In a robotic mower a hand dial turns a pinion, a gear and a cam that lifts the cutter. The bridge carries cam and pinion. Datum: the cam's axis; y toward the tail, z from the ground, mm; angles from +x, anticlockwise from above.

- It stands on four posts, tops at z 187, radius 39.5, at 45°, 135° and so on, for 4.2 screws.
- Acetal journals of 11: cam at (0, 0), pinion at (0, −27).
- The cam's top is at z 186.85. The gears, tip radii 19 and 10, lie above z 190.1.
- The lid brings the pinion down from above. It has sockets at (±16.5, −27) that narrow from 5.2 at z 191 to 5.0 at z 202, to line up both pinion bearings before the teeth meet.
- A 4 mm pin on the cam, radius 13, travels from 18° to 162° and must stop at 162° against 11 N.
- The cutter's 9 N hangs on the gear.
- The cutter can float up off the cam. The rim of its motor cup, radius 29 to 32, is at z 185.5 at the highest cut, and meets the bridge from below if the mower is set down on a stone. The mower weighs 93 N.
- 30,000 a year.

Cam and gears leave 3.25 mm between them, so the bridge is a flat plate 3 mm thick. Its load from above is only 9 N. From below, the motor cup can push with the mower's whole 93 N. A stone is seldom right under the cup's axis, and the cup has play in its guide, so its rim can press on one side only. At worst one screw takes all 93 N, 9 mm outside the cup's rim, so 840 N·mm. Across a screw hole, where 7.4 mm of the ear is left, this makes 75 MPa. Glass-filled nylon breaks at about 110 MPa when damp, so the plate holds. What matters is that the two bearings keep their 27 mm distance, so both 11.2 mm holes are in one moulding of glass-filled nylon.

The plate is a disc of 76 mm with four ears for the screws. A curved slot 4.6 mm wide lets the cam's pin travel. Its end stops the pin within 0.1 mm of its place at 162°. At the other end it runs on 4° further, so it does not limit the highest cut.

Two pegs rise 12 mm into the lid's sockets. They taper from 5 to 4.8 mm and end in a point. They enter the narrow part of the sockets when the lid is still 10 mm up, while the teeth, which are bevelled at their ends, meet only at 5.6 mm. Holes from below core out the pegs' roots.

The part in CadQuery (millimetres):

```python
"""Bridge."""

import math
import cadquery as cq


def polar(r, angle, centre=(0, 0)):
    return (centre[0] + r * math.cos(math.radians(angle)), centre[1] + r * math.sin(math.radians(angle)))


def both(points):
    """Points on the left, and their twins on the right."""
    return [(side * p[0], *p[1:]) for p in points for side in (1, -1)]


WALL = 3.0
HULL = 3.5
PIN_DRAFT = 0.6
CLEAR = 4.6
ROOF = 206
CEILING = ROOF - HULL
DIAL = (0, -186)
MARKS = 9
MARK_STEP = 36
LOWEST, CUT_HEIGHT, HEIGHT_STEP = 20, 35, 5
SET_MARK = (CUT_HEIGHT - LOWEST) // HEIGHT_STEP
DIAL_RANGE = [-SET_MARK * MARK_STEP, (MARKS - 1 - SET_MARK) * MARK_STEP]
MODULE = 1
PINION_TEETH = 18
GEAR_TEETH = 36
JOURNAL = 11
CUTTER = (0, DIAL[1] + MODULE * (PINION_TEETH + GEAR_TEETH) / 2)
BRIDGE = 187
BRIDGE_SCREWS = [polar(39.5, 45 + 90 * k) for k in range(4)]
PEG_D, BRIDGE_PEGS = 5, both([(16.5, DIAL[1] - CUTTER[1])])
PARK_R, PARK_D, PARK_AT = 13, 4, 108  # the cam's peg, whose slot in the bridge ends at the lowest cut


def arc_slot(plane, r, start, end, width):
    """A sketch of a round-ended slot along an arc about the origin."""
    w, middle = width / 2, (start + end) / 2
    return (
        plane.moveTo(*polar(r - w, start))
        .threePointArc(polar(r - w, middle), polar(r - w, end))
        .threePointArc(polar(w, end + 90, polar(r, end)), polar(r + w, end))
        .threePointArc(polar(r + w, middle), polar(r + w, start))
        .threePointArc(polar(w, start - 90, polar(r, start)), polar(r - w, start))
        .close()
    )


pinion, top = (0, DIAL[1] - CUTTER[1]), BRIDGE + WALL
lowest, highest = (PARK_AT - a * PINION_TEETH / GEAR_TEETH for a in DIAL_RANGE)
base = cq.Workplane("XY", origin=(0, 0, BRIDGE))

bridge = (
    base.circle(38).extrude(WALL)
    .union(base.pushPoints(BRIDGE_SCREWS).circle(6).extrude(WALL))
    .cut(base.pushPoints(BRIDGE_SCREWS).circle(CLEAR / 2).extrude(WALL))
    .cut(base.pushPoints([(0, 0), pinion]).circle(JOURNAL / 2 + 0.1).extrude(WALL))
    .cut(arc_slot(base, PARK_R, highest - 4, lowest - 1, PARK_D + 0.6).extrude(WALL))
)

peg = (
    cq.Workplane("XZ")
    .polyline([(0, top), (PEG_D / 2, top), (PEG_D / 2 - 0.1, CEILING - 3.5), (1, CEILING - 0.5), (0, CEILING - 0.5)])
    .close()
    .revolve(360, (0, 0, 0), (0, 1, 0))
)
for x, y in BRIDGE_PEGS:
    bridge = bridge.union(peg.translate((x, y, 0)))
bridge = bridge.cut(base.pushPoints(BRIDGE_PEGS).circle(2.4 / 2).extrude(WALL + 4, taper=PIN_DRAFT))

result = bridge
```
